A bottle palletizer's carriage runs on two long beams between two end frames. This part joins a beam's end to its frame, so that the portal can be taken apart for transport.

- Datum: the beam's centre line.
- Beam: steel box section, 80 mm wide, 160 mm high, 5 mm wall, cut square.
- End frame: a flat, upright steel face with four clearance holes for M16, 65 mm to either side of the datum and 48 mm above and below it. Nuts go on behind it.
- The face ends 105 mm to one side of the datum and 95 mm below it; it is larger the other ways.
- Load: up to 6 kN downward, when the hoist brakes with the carriage near the end.
- Indoors, painted surroundings; 48 a year.

The beam is only 80 mm wide and the holes lie 130 mm apart, so the joint has to spread sideways. A flat S235 plate, laser-cut and welded across the beam's end, does that.

It is 190 mm wide and 180 mm high, which stays inside the frame's face. The bolts stand 25 mm from the beam's side walls. An M16 head reaches 14 mm from its axis, so 11 mm remains for the weld. Above and below, a 10 mm ledge takes the weld too. Beyond each bolt axis lie 30 mm of plate.

Shared by four bolts, the load is 1.5 kN each, which is small for M16. The plate is 12 mm thick, since the bolts pull outside the beam's walls and bend it. A fifth 17.5 mm hole in the middle vents the beam while its ends are welded shut. The corners have an 8 mm radius.

CAD program (CadQuery, mm):

```python
"""Beam end plate."""

import cadquery as cq

CLEAR = {4: 4.5, 5: 5.5, 6: 6.6, 8: 9, 10: 11, 12: 13.5, 14: 15.5, 16: 17.5, 20: 22}  # ISO 273 medium


def grid(xs, ys):
    return [(x, y) for x in xs for y in ys]


def both(v):
    return (-v, v)


PAD_T, BEAM_BOLTS = 12, grid(both(65), both(48))  # bolted beam ends

result = (
    cq.Workplane("XY")
    .rect(2 * 95, 2 * 90)
    .extrude(PAD_T)
    .edges("|Z")
    .fillet(8)
    .faces(">Z")
    .workplane(origin=(0, 0, PAD_T))
    .pushPoints([*BEAM_BOLTS, (0, 0)])
    .hole(CLEAR[16])
)
```
